Background: five coils are wound on a steel rotor core, and at each end of the core the wire must not touch steel.

- Core end: 23 mm across, five teeth 3.2 mm wide on an 8.4 mm yoke, shoes 1.5 mm deep, slot mouths 2.4 mm. Dimples of 1.2 mm, 0.25 mm high, stand out at 8.5 mm radius on one end.
- Slot film, 0.25 mm thick, lines the slots and runs on through this part.
- Shaft: knurled to 4.1 mm. At one end a shaft collar must stop the core through this part, 4 mm from the steel. At the other end the commutator begins 5.2 mm from the steel.
- Coils start at 4.5 mm radius and are baked solid by a current pulse.
- Magnets at 24 mm diameter must not be touched.
- 120,000 a year, one kind for both ends.

It has to insulate, take winding tension and stand the heat of baking, so it is moulded in PA6 with 30 % glass.

A 1 mm plate repeats the core's outline, with the same slots, so the film passes straight through. Its outside is 22.75 mm, 0.125 mm a side within the steel, so it never becomes the part nearest the magnets.

A hub, 6 mm across, rises to 4 mm. At one end it is the distance piece between collar and core; at the other it leaves 1.2 mm to the commutator. It stays inside the coils' 4.5 mm radius and tapers by 1° to leave the mould. The bore is 4.07 mm, 0.03 under the knurl, which holds the part during winding.

Five pits, 1.3 mm across and 0.35 mm deep, take the core's dimples so that the plate lies flat. At the end without dimples they do no harm, and one mould serves both.

CAD program (CadQuery, mm):

```python
"""End insulator. It keeps the coil heads off the stack's end, and has pits for the last sheet's dimples."""

from math import cos, pi, sin
import cadquery as cq

DRAFT = 1
INSULATOR_BORE = 4.07
POLES = 5
ROTOR_D = 23
TOOTH_W, YOKE_D, SHOE_T, SLOT_MOUTH, SLOT_R = 3.2, 8.4, 1.5, 2.4, 0.5
DIMPLE_AT, DIMPLE_D, DIMPLE_H = 8.5, 1.2, 0.25  # half-sheared in each tooth, they lock the sheets in line
LINER, INSULATOR_T, INSULATOR_H, INSULATOR_HUB_D = 0.25, 1, 4, 6


def slot_line(end):
    """The wall of the slot on +x: along the shoe from end off the middle, down one tooth, across the yoke and back up the next."""
    a, b = pi / POLES, pi / POLES / 2
    root, flank, shoe = YOKE_D / 2, TOOTH_W / 2, ROTOR_D / 2 - SHOE_T
    half = [
        ((shoe - end * sin(b)) / cos(b), end),
        ((flank * sin(b) + shoe * cos(a)) / cos(b), (shoe * sin(a) - flank * cos(b)) / cos(b)),
        (root, (root * sin(a) - flank) / cos(a)),
    ]
    return half + [(x, -y) for x, y in half[::-1]]


def rotor_star(d, thickness):
    """Five teeth with their shoes, one on +x."""
    wall = slot_line(SLOT_MOUTH / 2)
    slot = (
        cq.Workplane("XY")
        .polyline([*wall, (d, -SLOT_MOUTH / 2), (d, SLOT_MOUTH / 2)])
        .close()
        .extrude(thickness)
    )
    star = cq.Workplane("XY").circle(d / 2).extrude(thickness)
    for i in range(POLES):
        star = star.cut(slot.rotate((0, 0, 0), (0, 0, 1), (180 + 360 * i) / POLES))
    return star.edges("|Z").filter(lambda e: abs(e.Center().y) > 0.1).fillet(SLOT_R)


hub = cq.Workplane("XY").circle(INSULATOR_HUB_D / 2).extrude(INSULATOR_H, taper=DRAFT)
bore = cq.Workplane("XY").circle(INSULATOR_BORE / 2).extrude(INSULATOR_H)
dimples = (
    cq.Workplane("XY")
    .polarArray(DIMPLE_AT, 0, 360, POLES)
    .circle(DIMPLE_D / 2 + 0.05)
    .extrude(DIMPLE_H + 0.1)
)

insulator = rotor_star(ROTOR_D - LINER, INSULATOR_T).union(hub).cut(bore).cut(dimples)

result = insulator
```
